Two fanless computers have to hang upright inside a patrol robot, on the outer side of two steel posts. Take the lowest M5 rivet nut in the front post as datum. The front post has nuts at 0, 190 and 380 mm up, and the rear post has the same 375 mm further back. The upper computer, 2.6 kg, has ears for M4 screws at 65 and 309 mm back and 237 and 373 mm up. The lower one, 2.0 kg, has them at 80 and 294 mm back and 42 and 158 mm up; all ears are 2 mm thick. Bumps reach 3 g. The computers give off 45 and 40 W in dry, fan-blown air, and 20 robots are built a year.

At 3 g the two computers pull with 4.6 x 9.81 x 3 = 135 N, which six M5 screws share easily. So thread length settles the plate, not strength. In 4 mm sheet an M4 thread has nearly six turns, and an M4 x 6 screw through a 2 mm ear ends flush behind. No nuts have to be held from the back.

I use 5052 aluminium, laser-cut and tapped in a jig. It is light and spreads some of the computers' heat. It stays in a dry body, so I leave it uncoated.

The plate is 400 x 420 mm with 6 mm corners. That puts the post screws 12.5 mm in from the sides, and the outer ones 20 mm from the top and bottom. The six post holes are 5.5 mm, which takes up small errors in the welded posts. It needs no bends, as the posts stiffen both long edges.

The part in CadQuery (millimetres):

```python
"""Right rack. The origin is on the ground in the middle of the robot, with z up and +y to the rear.
The lowest rivet nut in the front post is at y = -115, z = 490; the plate's outer face is at x = -157.5 and looks to -x."""

import cadquery as cq

CLEAR = {2.2: 2.6, 2.5: 2.9, 3: 3.4, 4: 4.5, 4.2: 4.8, 5: 5.5, 6: 6.6, 8: 9, 10: 11, 12: 13.5}
RIVET_NUT_HEAD = 1
POST = 25
POST_X = 140
POST_Y = (-115, 260)
RACK_T, RACK_Z, RACK_SCREW_Z = 4, (470, 890), (490, 680, 870)
EAR = 12
RIGHT_UNITS = {"Navigation computer": (230, 160, 66, 4, (72, 795)), "Video computer": (200, 140, 62, 4, (72, 590))}

RACK_X = POST_X + POST / 2 + RIVET_NUT_HEAD + RACK_T
RACK_SCREWS = [(y, z) for y in POST_Y for z in RACK_SCREW_Z]

rack_face = cq.Workplane("YZ", origin=(-RACK_X, 0, 0))

plate = (
    rack_face.center(sum(POST_Y) / 2, sum(RACK_Z) / 2)
    .rect(POST_Y[1] - POST_Y[0] + POST, RACK_Z[1] - RACK_Z[0])
    .extrude(RACK_T)
    .edges("|X")
    .fillet(6)
)
plate = plate.cut(rack_face.pushPoints(RACK_SCREWS).circle(CLEAR[5] / 2).extrude(RACK_T))

for length, width, _, _, (y, z) in RIGHT_UNITS.values():
    unit_holes = (
        rack_face.center(y, z)
        .rarray(length + EAR + 2, width - 2 * 12, 2, 2)
        .circle(4 / 2)
        .extrude(RACK_T)
    )
    plate = plate.cut(unit_holes)

result = plate
```
